- Covers a magnet rotor and holds an air actuator in line behind it. Housing and actuator come off together for a bake, by hand tools; the rotor stays on.
- Datum: front face; angles from the reading side.
- Front: steel shoulder 32.96 mm across, from 0 to 6. Its M3 holes are at 3 mm, at 60, 180 and 300 degrees.
- Rotor: 30 mm across, from 6.5 to 42. Its scale, from 6.5 to 11, is read at 0 degrees against a line on the shoulder from 3 to 6.
- Drive hub: 31 mm across, from 45.5 to 49.5.
- Rear: adapter 34.92 mm across, from 56 to 64, with M2.5 holes at 60.8, at the same three angles.
- Air fittings begin at 64.5.
- A hand may lean on it with 150 N, 60.8 mm from the datum.
- Make 300 a year.

One tube can align, cover and carry, so the housing is turned from 6061 tube, 39 mm outside and 64 long, and anodised.

The front bore of 33 mm slides over the shoulder and stops on a ledge 31 mm across. The ledge sets the length and still passes the rotor with 0.5 mm all round. At the rear a 35 mm bore ends in a step at 56 mm that seats the adapter. Both seats share one axis, which keeps the drive hub in line with the rotor.

The front wall is 3 mm and takes cap screws. The rear wall is 2 mm, so the countersinks are kept shallow and the M2.5 heads stand 0.4 mm proud.

The window is a milled slot, 8 mm wide with round ends, from 4.25 to 20.75 mm. It shows the index line and the ticks together.

Bending is slight: for the plain 39 x 33 tube even 150 N x 60.8 mm / 2,840 mm³ gives only 3.2 MPa.

The part in FreeCAD (millimetres):

```python
"""Housing."""

import math
import FreeCAD as App
import Part
from FreeCAD import Vector

CLEAR = {2.5: 2.7, 3: 3.2}
SUNK_HEAD = {2.5: 5.6, 3: 6.72}
LEAD = 0.2
RAMP = math.tan(math.radians(30))  # slope of lead-ins
SHOULDER_D, SHOULDER_Z, SHOULDER_T = 33, 33.5, 6
RADIAL_AT = (60, 180, 300)  # housing screws
FRONT_SCREW_Z = SHOULDER_Z + SHOULDER_T / 2
HOUSING_D, HOUSING_L = 39, 64
WINDOW_Z, WINDOW_L, WINDOW_W = 46, 16.5, 8
REAR_SCREW_Z, REAR_PROUD = 94.3, 0.4
LEDGE_D, LEDGE_L = 31, 1  # seats on the back of the body's shoulder
ACTUATOR_Z = 93
ADAPTER_D = 35
ADAPTER_T = 3.5
ADAPTER_Z = ACTUATOR_Z - ADAPTER_T
ADAPTER_L = SHOULDER_Z + HOUSING_L - ADAPTER_Z
OVER = 1  # cutters reach this far past the outside


def radial(angle):
    """The outward direction at an angle."""
    a = math.radians(angle)
    return Vector(math.cos(a), math.sin(a), 0)


r = HOUSING_D / 2
shoulder_r, ledge_r, adapter_r = SHOULDER_D / 2, LEDGE_D / 2, ADAPTER_D / 2
ledge_end = SHOULDER_T + LEDGE_L

# half section, with the lead-ins and chamfers drawn in
section = [
    (r - LEAD, 0),
    (r, LEAD),
    (r, HOUSING_L - LEAD),
    (r - LEAD, HOUSING_L),
    (adapter_r + LEAD, HOUSING_L),
    (adapter_r, HOUSING_L - LEAD),
    (adapter_r, HOUSING_L - ADAPTER_L),
    (shoulder_r, HOUSING_L - ADAPTER_L),
    (shoulder_r, ledge_end + (shoulder_r - ledge_r) / RAMP),
    (ledge_r, ledge_end),
    (ledge_r, SHOULDER_T + LEAD),
    (ledge_r + LEAD, SHOULDER_T),
    (shoulder_r, SHOULDER_T),
    (shoulder_r, LEAD),
    (shoulder_r + LEAD, 0),
]
points = [Vector(x, 0, z) for x, z in section]
profile = Part.Face(Part.makePolygon(points + points[:1]))
housing = profile.revolve(Vector(0, 0, 0), Vector(0, 0, 1), 360)

# window, a slot along the housing
z = WINDOW_Z - SHOULDER_Z
w = WINDOW_W / 2
h = WINDOW_L / 2 - w
a, b = Vector(0, -w, z - h), Vector(0, -w, z + h)
c, d = Vector(0, w, z + h), Vector(0, w, z - h)
slot = Part.Wire([
    Part.LineSegment(a, b).toShape(),
    Part.Arc(b, Vector(0, 0, z + h + w), c).toShape(),
    Part.LineSegment(c, d).toShape(),
    Part.Arc(d, Vector(0, 0, z - h - w), a).toShape(),
])
housing = housing.cut(Part.Face(slot).extrude(Vector(r + OVER, 0, 0)))

front = Vector(0, 0, FRONT_SCREW_Z - SHOULDER_Z)
rear = Vector(0, 0, REAR_SCREW_Z - SHOULDER_Z)
sink = SUNK_HEAD[2.5] / 2 - REAR_PROUD + OVER  # 90 degrees, so as deep as its radius
for angle in RADIAL_AT:
    out = radial(angle)
    housing = housing.cut(Part.makeCylinder(CLEAR[3] / 2, r + OVER, front, out))
    housing = housing.cut(Part.makeCylinder(CLEAR[2.5] / 2, r + OVER, rear, out))
    housing = housing.cut(Part.makeCone(sink, 0, sink, rear + out * (r + OVER), out * -1))

result = housing
Part.show(result)
```
